- Centre of a driven wheel on an indoor robot; a bought tyre is bonded round it.
- Datum: axle axis and the shaft's shoulder, 25 mm across, against which the wheel sits.
- Tyre: bore 170 mm, width 50 mm, starting level with the shoulder.
- Shaft: 20 mm, 29.5 mm long beyond the shoulder, with a 6 mm key 25 mm long that stands 2.5 mm proud.
- Shaft end: M8 thread; a washer 30 mm across and 4 mm thick and an 8 mm screw head clamp the wheel.
- Nothing may stand out beyond the tyre's outer face.
- Load: 750 N on the tyre; 60 N m peak torque, both ways.
- Wet-cleaned floors.
- Quantity: 200 a year.

A round part with a bonded seat and a true bore, 200 times a year, is a turning job. Aluminium 6061-T6 keeps it light and is strong enough at the key: 60 N m on a 10 mm radius is 6,000 N, over 25 x 2.5 mm, or 96 MPa.

The rim is 169.9 mm across, leaving 0.1 mm on diameter for adhesive, and supports the tyre over its full 50 mm. The hub is only 30 mm thick, so the washer clamps it before touching the 29.5 mm shaft end. Washer and screw head then end at 42 mm, inside the rim. A cone joins hub and rim and leaves the rim 8 mm thick at its open edge.

Six 24 mm holes on a 90 mm circle take out about 220 g. The keyway, 6 mm wide and 2.8 mm deep, is broached after turning.

CAD program (FreeCAD, mm):

```python
"""Wheel."""

import math
import FreeCAD as App
import Part
from FreeCAD import Vector

EDGE = 0.8  # lead-in chamfer
BOND = 0.05
WHEEL_W = 50
RIM_D = 170
AXLE_D = 20
AXLE_KEY = 6
KEYWAY_DEEP = 2.8
HUB_L = 30
WHEEL_HOLES = (90, 24)


def polar(r, angle, z=0):
    return Vector(r * math.cos(math.radians(angle)), r * math.sin(math.radians(angle)), z)


def circle_of(pcd, count, z=0):
    return [polar(pcd / 2, 360 * k / count, z) for k in range(count)]


def bore(d, deep, locations):
    """A hole down from each of the locations."""
    return [Part.makeCylinder(d / 2, deep, p, Vector(0, 0, -1)) for p in locations]


def wheel_section():
    axle_r = AXLE_D / 2
    rim_r = RIM_D / 2 - BOND
    points = [
        Vector(axle_r + EDGE, 0, 0),
        Vector(rim_r - EDGE, 0, 0),
        Vector(rim_r, 0, EDGE),
        Vector(rim_r, 0, WHEEL_W - EDGE),
        Vector(rim_r - EDGE, 0, WHEEL_W),
        Vector((RIM_D - 16) / 2, 0, WHEEL_W),
        Vector((RIM_D - 40) / 2, 0, HUB_L),
        Vector(axle_r + EDGE, 0, HUB_L),
        Vector(axle_r, 0, HUB_L - EDGE),
        Vector(axle_r, 0, EDGE),
    ]
    return Part.Face(Part.makePolygon(points + points[:1]))


wheel = wheel_section().revolve(Vector(0, 0, 0), Vector(0, 0, 1), 360)
keyway = Part.makeBox(AXLE_D / 2 + KEYWAY_DEEP, AXLE_KEY, HUB_L, Vector(0, -AXLE_KEY / 2, 0))
wheel = wheel.cut(keyway)
for hole in bore(WHEEL_HOLES[1], HUB_L, circle_of(WHEEL_HOLES[0], 6, HUB_L)):
    wheel = wheel.cut(hole)

result = wheel
Part.show(result)
```
